- Job: the inner half of a toy robot's right leg, thigh to ankle in one rigid limb.
- Datum: x outward from the robot's middle plane, y rearward from the leg's origin, z up from the sole.
- Outer half: the joint plane leans inward, from x 29.6 at z 27 to x 25.8 at z 97. Bosses for 2.3 mm screws stand 0.5 past it at (y -2, z 47) and (1, 80.5).
- Hip: a square peg of 8 mm comes from the torso at (y 2, z 100), from x 16.4 to 35, tapering 0.6° a side.
- Pelvis: side at x 16.8 at z 100, with a fin out to x 19.2 at z 110. From z 113 up the waist overhangs it, out to x 22.1. The leg circles beside the pelvis at a radius of 5.5.
- Foot: its top wall, z 25.5 to 27, has a square hole of 14.05 at x 29.6, y -2, and closes round the ankle from both sides.
- Loads: 67 N sideways at the foot; drops from 0.9 m.
- 200,000 a year, with no screws in sight from outside.

Nothing bends between hip and foot, so thigh, knee and calf are one shell of ABS with 1.5 mm walls. It is open toward the joint plane and leaves its mould straight.

A sideways pull at the foot, 86 mm below, turns the leg about the hip peg with 67 x 0.086 = 5.8 N m. The peg therefore passes right through this half in a square sleeve with walls of about 1.2 mm, and on into the outer half.

At the bottom is half of a square neck, 14 mm wide, with a 19 mm flange under it. The foot's wall closes between flange and calf, and the square keeps the foot from turning. The neck is hollow, so it has no thick section.

Two screws enter from the inner side, in wells of 4.8 mm, and the tubes round them take the bosses' ends. A lip of 0.6 mm runs along the seam and stops short of ankle and hip. Knee guard and knee disc are moulded in. Above the knee the thigh narrows to pass the pelvis.

CAD program (FreeCAD, mm):

```python
"""Right leg inner. Drawn as the left leg's half, with x outward, and mirrored at the end, so that outward is -x in the result."""

import math
import FreeCAD as App
import Part
from FreeCAD import Vector

WALL = 1.5
SEAM = 0.05  # each rim stands back from its parting; the halves meet on their bosses
LIP, LIP_PLAY = 0.6, 0.06  # the inner half of one rim stands out, into a rebate of the other
PAST = 1.0  # a half body runs this far past its parting
DRAFT, PIN_DRAFT = 1.5, 0.6
FAR = 260
INNER, OUTER = -1, 1  # halves of a left limb
SCREW_HOLE, SCREW_WELL, SCREW_BOSS = 2.5, 4.8, 4.8
SPIGOT, SEAT = 0.5, 1.8  # a boss enters the well's tube by SPIGOT; the head bears at SEAT from the parting
CRANK_ANGLE = 0
CRANK_R = 5.5
CRANK_Y = 3.5
CRANK_Z = 100
PLATE_X = 10.4
PLATE_THICK = 6
HIP_PEG, HIP_PEG_END = 8, 35
STEP_Z = CRANK_R * math.sin(math.radians(CRANK_ANGLE))
LEG_PARTING = [(-53, 34), (147, 23)]
THIGH = [(56, -12.5, 7.5, 17.4, 37.8, 2.6), (72, -13.8, 9, 16.3, 37.8, 2.6), (83, -14.8, 11, 16.6, 37.4, 2.6), (92, -15, 12, 18, 33.6, 2.4),
         (107.2, -13.6, 11.6, 19.3, 29.5, 2.3)]
CALF = [(27, -15.3, 11.2, 16.4, 44, 2.7), (34, -16.2, 12.6, 13.9, 45.7, 2.6), (41, -17, 14, 12.7, 46.3, 2.5), (62, -17.2, 13.6, 13, 45.2, 2.4)]
KNEE_CAP = [(53.5, -20.6, 1, 16.6, 38.6, 2.3), (73, -20, 1, 16, 38.5, 2.3)]
KNEE_RIM = [(50.5, -18.9, -0.6, 15.4, 40.2, 2.3), (66, -17.5, -0.6, 15.4, 40, 2.3)]
HIP, HIP_D, HIP_X = (-0.5, 97.3), 24.4, 23.9
KNEE, KNEE_D, KNEE_X = (-4, 65.3), 19, 12.2
SHIN_PANEL, SHIN_DEPTH, SHIN_RIB = [(-30, 28.6), (-12.4, 28.6), (-14, 41.6, 1), (-30, 41.6)], 0.4, 3
THIGH_TAB = [((71, 83.4), 5.3), ((70, 76.4), 9)]  # heights, half width
HIP_TAB, HIP_TAB_X = [(-7.6, 99), (-6.4, 107, 1.2), (3.4, 107, 1.2), (4.6, 99)], 21.4
LEG_Y, SEAT_PLAY = 1.5, 0.025  # hip peg and ankle seat on their draft
HIP_PEG_AT = (CRANK_Y - LEG_Y, CRANK_Z - STEP_Z)
LEG_SCREWS = [(-2, 47), (1, 80.5)]
ANKLE_Y, ANKLE_Z, ANKLE_NECK, ANKLE_FLANGE = -2, 27, 14, 19


def tan(degrees):
    return math.tan(math.radians(degrees))


def spot(axes, *values):
    return Vector(*[values[axes.index(k)] for k in "XYZ"])


def parting(z):
    """Where the parting line lies at that height."""
    (z0, x0), (z1, x1) = LEG_PARTING
    return x0 + (x1 - x0) * (z - z0) / (z1 - z0)


def span(u0, u1, v0, v1, radius=0):
    return [(u0, v0, radius), (u1, v0, radius), (u1, v1, radius), (u0, v1, radius)]


def rect(u, v, width, height, radius=0):
    return span(u - width / 2, u + width / 2, v - height / 2, v + height / 2, radius)


def outline(axes, corners, level, grow=0):
    """A closed wire through corners (u, v, radius), moved outward by grow."""
    points = [complex(*c[:2]) for c in corners]
    ways = [(b - a) / abs(b - a) for a, b in zip(points, points[1:] + points[:1])]
    turn = math.copysign(1, sum((a.conjugate() * b).imag for a, b in zip(points, points[1:] + points[:1])))
    bends = []
    for k, corner in enumerate(corners):
        come, go = ways[k - 1], ways[k]
        angle = math.atan2((go / come).imag, (go / come).real)
        tip = points[k] - 1j * turn * grow * (come + go) / (1 + math.cos(angle))
        radius = 0
        if len(corner) > 2 and corner[2]:
            radius = max(corner[2] + grow * turn * math.copysign(1, angle), 0.1)
        reach = radius * math.tan(abs(angle) / 2)
        middle = tip
        if radius:
            middle = tip + (go - come) / abs(go - come) * radius * (1 / math.cos(angle / 2) - 1)
        bends.append((tip - come * reach, middle, tip + go * reach, radius))

    def at(p):
        return spot(axes, p.real, p.imag, level)

    edges = []
    for (first, middle, last, radius), following in zip(bends, bends[1:] + bends[:1]):
        if radius:
            edges.append(Part.Arc(at(first), at(middle), at(last)).toShape())
        edges.append(Part.LineSegment(at(last), at(following[0])).toShape())
    return Part.Wire(edges)


def eased(solid, axes, level, radius):
    """The solid with the edges of its face at that level rounded."""
    way = spot(axes, 0, 0, 1)
    edges = []
    for e in solid.Edges:
        first, last = e.FirstParameter, e.LastParameter
        if all(abs(e.valueAt(first + t * (last - first)).dot(way) - level) < 1e-4 for t in (0, 0.5, 1)):
            edges.append(e)
    return solid.makeFillet(radius, edges)


def pad(axes, corners, start, end, draft=DRAFT, grow=0, edge=0, true_at=None):
    """An outline drawn from start to end, narrowing by the draft. It has its size at start, or at true_at."""
    if draft:
        slope = math.copysign(1, end - start) * tan(draft)
        true_at = start if true_at is None else true_at
        wires = [outline(axes, corners, w, grow - slope * (w - true_at)) for w in (start, end)]
        solid = Part.makeLoft(wires, True, True)
    else:
        solid = Part.Face(outline(axes, corners, start, grow)).extrude(spot(axes, 0, 0, end - start))
    return eased(solid, axes, end, edge) if edge else solid


def turned(axes, u, v, profile):
    """A profile of (radius, level, corner radius) revolved about the third axis through u, v."""
    face = Part.Face(outline(axes[0] + axes[2] + axes[1], [(u + r, *rest) for r, *rest in profile], v))
    base, way = spot(axes, u, v, 0), spot(axes, 0, 0, 1)
    return face.rotated(base, way, -53).revolve(base, way, 360)


def post(axes, u, v, d, start, end, draft=PIN_DRAFT, edge=0):
    """A round post of diameter d at start, narrowing by the draft."""
    return turned(axes, u, v, [(0, start), (d / 2, start), (d / 2 - abs(end - start) * tan(draft), end, edge), (0, end)])


def beyond(side, seam=SEAM):
    """All that lies on the other side of a half shell's rim."""
    rim = [(z, x + side * seam) for z, x in LEG_PARTING]
    return pad("ZXY", [*rim, (rim[-1][0], -side * FAR), (rim[0][0], -side * FAR)], -FAR, FAR, draft=0)


def rim(gaps):
    """What the half shell gives up at its rim. It keeps a lip there, which does not run through the gaps."""
    band = beyond(OUTER, LIP)
    for gap in gaps:
        band = band.cut(pad("ZYX", gap, -FAR, FAR, 0, 3 * LIP_PLAY))
    given_up = beyond(INNER)
    for body in leg_hollows(OUTER, WALL / 2 + LIP_PLAY):
        given_up = given_up.cut(body.common(band))
    return given_up


def spline(points, first, last):
    """The cubic spline through points at parameters 0, 1, 2 and so on, with the derivatives first and last at its ends."""
    count = len(points) - 2
    near_first, near_last = points[0] + first * (1 / 3), points[-1] - last * (1 / 3)
    poles = [p * 12 for p in points[1:-1]]
    poles[0] = poles[0] - near_first * 3
    poles[-1] = poles[-1] - near_last * 3
    pivots = [7.0] + [8.0] * (count - 2) + [7.0]
    for k in range(1, count):
        poles[k] = poles[k] - poles[k - 1] * (2 / pivots[k - 1])
        pivots[k] -= 4 / pivots[k - 1]
    poles[-1] = poles[-1] * (1 / pivots[-1])
    for k in range(count - 2, -1, -1):
        poles[k] = (poles[k] - poles[k + 1] * 2) * (1 / pivots[k])
    curve = Part.BSplineCurve()
    curve.buildFromPolesMultsKnots([points[0], near_first, *poles, near_last, points[-1]], [4] + [1] * count + [4],
                                   [float(k) for k in range(count + 2)], False, 3)
    return curve


def section(axes, x, y0, y1, base, top, n, slope, tilt):
    """Half a superellipse at x, y0 to y1 wide at base. Its sides lean in by slope, and its plane by tilt."""
    y, half, high = (y0 + y1) / 2, (y1 - y0) / 2, top - base
    lean = min(slope * abs(high), 0.6 * half)
    fine = []
    for k in range(401):
        t = k * math.pi / 400
        r = abs(math.sin(t)) ** (2 / n) if 0 < k < 400 else 0
        fine.append(complex((half - lean * r) * math.copysign(abs(math.cos(t)) ** (2 / n), math.cos(t)), abs(high) * r))
    run = [0]
    for a, b in zip(fine, fine[1:]):
        run.append(run[-1] + abs(b - a))
    spots, i = [fine[0]], 0
    for k in range(1, 16):
        s = run[-1] * k / 16
        while run[i + 1] <= s:
            i += 1
        spots.append(fine[i] + (fine[i + 1] - fine[i]) * ((s - run[i]) / (run[i + 1] - run[i])))
    spots.append(fine[-1])

    def way(p):
        return spot(axes, -tilt * p.imag, p.real, math.copysign(1, high) * p.imag)

    points = [spot(axes, x, y, base) + way(p) for p in spots]
    ends = []
    for k in (1, -1):
        end = way(complex(-lean, k * abs(high)))
        ends.append(end * (run[-1] / 16 / end.Length))
    return Part.Wire([spline(points, *ends).toShape(), Part.LineSegment(points[-1], points[0]).toShape()])


def even(rows):
    """Rows at even steps, on curves that pass through the given ones and never overshoot them."""
    steps = [math.hypot(b[0] - a[0], max(abs(v - u) for u, v in zip(a[1:4], b[1:4]))) for a, b in zip(rows, rows[1:])]
    rates = [[(v - u) / h for u, v in zip(a, b)] for a, b, h in zip(rows, rows[1:], steps)]
    slopes = [rates[0], *([2 * p * q / (p + q) if p * q > 0 else 0 for p, q in zip(a, b)] for a, b in zip(rates, rates[1:])), rates[-1]]
    out, count = [], min(max(round(sum(steps) / 2), 16), 30)
    for i in range(count):
        s, k = i * sum(steps) / (count - 1), 0
        while k < len(steps) - 1 and s > steps[k]:
            s, k = s - steps[k], k + 1
        t, h = s / steps[k], steps[k]
        out.append([(1 + 2 * t) * (1 - t) ** 2 * a + t * (1 - t) ** 2 * h * p + t * t * (3 - 2 * t) * b + t * t * (t - 1) * h * q
                    for a, b, p, q in zip(rows[k], rows[k + 1], slopes[k], slopes[k + 1])])
    return out


def near(table, k):
    return table[max(k - 1, 0)], table[min(k + 1, len(table) - 1)]


def form(axes, rows, side, wall=0, start=None, end=None):
    """One half of a sculpted body, lofted through rows (along, from, to, low, high, fullness), wall inside its skin.
    start and end round that end off by (depth, radius across, radius in height); a radius of None takes all there is."""
    skin = [(r[0], r[1], r[2], r[3 + (side > 0)], r[5]) for r in rows]

    def step(k, i):
        a, b = near(skin, k)
        return wall * math.hypot(1, (b[i] - a[i]) / (b[0] - a[0]))

    rows = [(r[0], r[1] + step(k, 1), r[2] - step(k, 2), r[3] - side * step(k, 3), r[4]) for k, r in enumerate(skin)]
    for way, how in ((1, start), (-1, end)):
        (x, y0, y1, top, n), *rest = rows[::way]
        x, closing = x + way * wall, []
        if how:
            depth, across, high = [None if v is None else max(v - wall, 0.6) for v in how]
            for f in (0.12, 0.2, 0.3, 0.4, 0.5, 0.6, 0.7, 0.8, 0.87, 0.93, 0.97, 0.99, 1):
                at = x + way * depth * (1 - math.sqrt(1 - f * f))
                less = (across or (y1 - y0) / 2) * (1 - f)
                if high:
                    crest = top - side * high * (1 - f)
                else:
                    crest = parting(at) + f * (top - parting(x + way * depth))
                closing.append((at, y0 + less, y1 - less, crest, n))
        rows = ((closing or [(x, y0, y1, top, n)]) + rest)[::way]
    rows, wires = even(rows), []
    for k, (x, y0, y1, top, n) in enumerate(rows):
        a, b = near(rows, k)
        steep = min(math.hypot(1, max(abs(b[1] - a[1]), abs(b[2] - a[2])) / (b[0] - a[0])), 4)
        tilt = tan(1) * (2 * (x - rows[0][0]) / (rows[-1][0] - rows[0][0]) - 1)
        wires.append(section(axes, x, y0, y1, parting(x) - side * PAST, top, n, tan(DRAFT) * steep, tilt))
    return Part.makeLoft(wires, True, False, False, 8)


def screw_tube(axes, u, v, level):
    """The tube round a screw's well. Its end takes the boss's spigot."""
    outer = SCREW_WELL / 2 + 1.1
    profile = [(0, SEAT), (0, 30), (outer + 30 * tan(PIN_DRAFT), 30), (outer, 0), (SCREW_BOSS / 2 + 0.1, 0), (SCREW_BOSS / 2 + 0.07, SPIGOT),
               (SCREW_HOLE / 2, SPIGOT), (SCREW_HOLE / 2, SEAT)]
    return turned(axes, u, v, [(r, level - w) for r, w in profile])


def screw_well(axes, u, v, level, reach=30):
    return post(axes, u, v, SCREW_WELL, level - SEAT, level - reach, -PIN_DRAFT)


def thigh(side, wall=0):
    return form("ZYX", THIGH, side, wall, None, (10, None, None))


def calf(side, wall=0):
    return form("ZYX", CALF, side, wall, (2, 2, 2), (14, 7, 8))


def knee_cap(side, wall=0):
    return form("ZYX", KNEE_CAP, side, wall, (13, 8, None), (3, 3, 2))


def drum(at, d, x0, x1, wall=0, edge=1.5):
    way = math.copysign(1, x1 - x0)
    return post("YZX", *at, d - 2 * wall, x0, x1 - way * wall, DRAFT, max(edge - wall, 0.4))


def ankle(size, z0, z1):
    x = parting(ANKLE_Z)
    return pad("YZX", span(ANKLE_Y - size / 2, ANKLE_Y + size / 2, z0, z1), x + 2, x - size / 2, 1, true_at=x)


def hip_peg(x0, x1, grow=0, draft=PIN_DRAFT, at=(0, 0)):
    return pad("YZX", rect(*at, HIP_PEG, HIP_PEG, 1.5), x0, x1, draft, grow, true_at=PLATE_X + PLATE_THICK)


def leg_skin():
    skin = beyond(INNER, -0.3).common(Part.makeBox(2 * FAR, 45, 95, Vector(-FAR, -25, 20)))
    skin = skin.fuse(calf(INNER))
    panel = pad("YZX", SHIN_PANEL, parting(35) - SHIN_RIB / 2, parting(35) - 20, -PIN_DRAFT)
    skin = skin.cut(panel.cut(calf(INNER, SHIN_DEPTH)))
    skin = skin.fuse(thigh(INNER))
    tabs = []
    for z, half in THIGH_TAB:
        x = parting(z[1])
        tabs.append(pad("YZX", span(-30, -4, *z), x + 3, x - half, 2, true_at=x))
    skin = skin.fuse(thigh(INNER, -0.5).common(tabs[0].fuse(tabs[1])))
    skin = skin.fuse(form("ZYX", KNEE_RIM, INNER, 0, (13, 6, None)))
    skin = skin.fuse(knee_cap(INNER))
    skin = skin.fuse(drum(KNEE, KNEE_D + 0.4, parting(KNEE[1]) + 0.5, KNEE_X, edge=2))
    skin = skin.cut(post("YZX", *KNEE, KNEE_D - 6, KNEE_X + 0.4, KNEE_X - 1, -30))
    skin = skin.fuse(drum(HIP, HIP_D, parting(HIP[1]) + 1.5, HIP_X, edge=0.5))
    skin = skin.fuse(ankle(ANKLE_NECK, ANKLE_Z - 2.5, ANKLE_Z + 1))
    skin = skin.fuse(ankle(ANKLE_FLANGE, ANKLE_Z - 3.4, ANKLE_Z - WALL - 2 * SEAT_PLAY))
    skin = skin.fuse(pad("YZX", HIP_TAB, parting(HIP[1]), HIP_TAB_X, 2, edge=0.7))
    for y, z in LEG_SCREWS:
        skin = skin.cut(screw_well("YZX", y, z, parting(z)))
    return skin.cut(hip_peg(PLATE_X, HIP_PEG_END, SEAT_PLAY, at=HIP_PEG_AT))


def leg_hollows(side, wall):
    return [calf(side, wall), thigh(side, wall), knee_cap(side, wall)]


def leg_room():
    room = rim([span(0, ANKLE_Z + 3, -30, 30), span(94, 120, -30, 30)])
    for hollow in leg_hollows(INNER, WALL):
        room = room.fuse(hollow)
    room = room.fuse(drum(KNEE, KNEE_D + 0.4, parting(KNEE[1]) + 2, KNEE_X, WALL + 0.3))
    room = room.fuse(ankle(ANKLE_NECK - 2 * WALL, ANKLE_Z - 5, ANKLE_Z + 4))
    mouth = parting(HIP_PEG_AT[1]) - 0.5
    room = room.cut(pad("YZX", rect(*HIP_PEG_AT, HIP_PEG, HIP_PEG, 1.5), mouth, 10, -PIN_DRAFT, 1.1))
    for y, z in LEG_SCREWS:
        room = room.cut(screw_tube("YZX", y, z, parting(z)))
    return room


# a half shell: its outer body less the room inside it and beyond its rim
piece = leg_skin().cut(leg_room()).removeSplitter()

result = piece.mirror(Vector(0, 0, 0), Vector(1, 0, 0))
Part.show(result)
```
